Nine leads, a bundle 60 mm across, climb through the middle of a robot's turning column. This part keeps them apart from the gear oil around them. It stands still while the column turns ±185° at up to 120°/s.

Take the lower face of the fixed reducer carrier as zero, heights upward. The carrier's bore is 90 mm from 0 to 44. Below it the base has a recess 104 across with its floor at −8; the leads enter there. From 44 to 86 orbiting discs leave 96 mm free, and from 86 to 222 a hollow shaft of 96 bore spins at 800 rpm. At the top, a lip seal for an 85 mm shaft sits in the column from 227 to 237.

No oil may get past at either end. We build 1,000 a year.

A drawn steel tube suits this: its 80 mm bore can stay as drawn, with room round the 60 mm bundle, and only the outside and the two ends are turned. I use S355 and phosphate it, all but the lip seal's track.

At the foot a collar of 98 mm, 7.9 high, lies between the carrier's face and the floor of the recess with 0.1 to spare, so the tube can't move up or down. Above it the seat is 90.09 for a press fit in the 90 bore. A groove from 19 to 22, 86.8 at its root, takes an O-ring of 2 mm cord, which stops oil creeping down the fit. The wall there is still 3.4.

From 47 upward the outside is 85 mm. That is the track for the lip seal, and it leaves 5.5 mm to the spinning shaft. Bare S355 would wear under the lip, and a turned spiral would pump oil past it, so from 222 to 242 the track is hard-chromed and then plunge-ground to 85 mm, with Ra 0.2 to 0.8 µm. The tube ends at 249, 12 above the seal, so that leads bending over the rim stay clear of it. Chamfers of 0.5 mm in the bore would chafe the leads as they twist, so its edge is round at both ends: 2 mm at the foot, where the leads come in, and 1.5 mm at the rim. The wall there is only 2.5, and a radius of 2 mm beside the outside's 0.5 mm chamfer would leave no flat between them. That chamfer is too short a lead-in for the seal and could cut its lip, so the seal goes on over a thin mounting sleeve.

The part in build123d (millimetres):

```python
"""Cable tube. z points up and counts from the foot of the robot's base; the carrier's lower face, the zero of the brief, is at z = 243."""

import math
from collections import namedtuple
from types import SimpleNamespace as Sizes
from build123d import *

def Turned(outside, inside=(), start=0, edge=0.5, grooves=(), threads=()):
    """A turned piece: steps (diameter, z at which the step ends), grooves (diameter, root, from, to) and threads (diameter, pitch, from, to)."""
    return Sizes(outside=outside, inside=inside, start=start, edge=edge, grooves=grooves, threads=threads, end=outside[-1][1])


TIGHT = 0.03
GROOVE = 3.2
Bolts = namedtuple("Bolts", "circle count size first", defaults=[0])


def Reducer(**sizes):
    """A two-stage cycloidal reducer, with the levels of its layers and its ratio from sun to carrier."""
    r = Sizes(**sizes)
    r.hold = -r.spigot + r.gear_width + 3
    r.discs = r.hold + r.bearing_width
    r.shaft = r.discs + 2 * r.disc_width + 2
    r.rim = r.shaft + r.bearing_width + r.seal_width + 2
    r.length = r.rim + r.proud
    r.journal = r.bearing - 2 * r.section
    r.crank_circle = r.module * (r.sun + r.planet)
    r.ratio = 1 + r.pins * r.planet / r.sun
    return r


A1_GEAR = Reducer(flange=460, pilot=400, spigot=10, thick=42, case=Bolts(428, 18, 16, 10), output=358, carrier=Bolts(300, 12, 16, 15), proud=12, bearing=380, section=16, gear_width=16, bearing_width=18, disc_width=20, seal_width=12, pins=52, pin=9, throw=2.2, module=2.5, sun=56, planet=43, window=66, bore=90, kg=105, rated=4900)
COLUMN_FOOT = 356
BASE_TOP = COLUMN_FOOT - A1_GEAR.length + 8
DECK = 480
TUBE_SEAL = (85, 110, 10)
CABLE_TUBE = Turned([(98, BASE_TOP - 8), (A1_GEAR.bore + 3 * TIGHT, 290), (TUBE_SEAL[0], DECK + 12)], start=BASE_TOP - 15.9, grooves=[(A1_GEAR.bore, A1_GEAR.bore - GROOVE, 262, 265)])
TUBE_BORE, FOOT_RADIUS, RIM_RADIUS = 80, 2, 1.5  # the bore's edges are round, to spare the leads; the rim's thin wall has no room for 2


def frame(origin, z, x):
    return Plane(origin, x_dir=x, z_dir=z)


def outline(points, plane=Plane.XY, radius=0):
    with BuildSketch(plane) as sketch:
        turning = sum(a[0] * b[1] - a[1] * b[0] for a, b in zip(points, [*points[1:], points[0]]))
        Polygon(*(points if turning > 0 else points[::-1]), align=None)
        if radius:
            fillet(sketch.vertices(), radius)
    return sketch.sketch


def turn(profile, plane=Plane.XY, mode=Mode.ADD):
    half = outline([(d / 2, z) for d, z in profile], frame(plane.origin, -plane.y_dir, plane.x_dir))
    revolve(half, Axis(plane.origin, plane.z_dir), mode=mode)


def contour(steps, start, edge, side):
    """The (diameter, z) points along stepped diameters, every proud corner chamfered. side: 1 outside, -1 inside."""
    points = []
    for k, (d, end) in enumerate(steps):
        begin = steps[k - 1][1] if k else start
        before, after = (min(edge, max(side * (d - steps[j][0]) / 4, 0)) if 0 <= j < len(steps) else edge for j in (k - 1, k + 1))
        points += [(d - 2 * side * before, begin), (d, begin + before)] if before and d else [(d, begin)]
        points += [(d, end - after), (d - 2 * side * after, end)] if after and d else [(d, end)]
    return points


def lathe(t):
    """Revolves a turned piece and cuts its grooves."""
    inside = contour(t.inside, t.start, t.edge, -1) if t.inside else [(0, t.start), (0, t.end)]
    turn(contour(t.outside, t.start, t.edge, 1) + inside[::-1])
    for d, root, z0, z1 in t.grooves:
        mouth = d + math.copysign(0.2, d - root)
        turn([(root, z0), (mouth, z0), (mouth, z1), (root, z1)], mode=Mode.SUBTRACT)


with BuildPart() as tube:
    lathe(CABLE_TUBE)
    turn([(0, CABLE_TUBE.start), (TUBE_BORE, CABLE_TUBE.start), (TUBE_BORE, CABLE_TUBE.end), (0, CABLE_TUBE.end)], mode=Mode.SUBTRACT)
    for end, radius in ((0, FOOT_RADIUS), (-1, RIM_RADIUS)):  # the lowest and the highest edge of the bore
        fillet(edges().filter_by(GeomType.CIRCLE).group_by(Axis.Z)[end].sort_by(SortBy.RADIUS)[0], radius)

result = tube.part
```
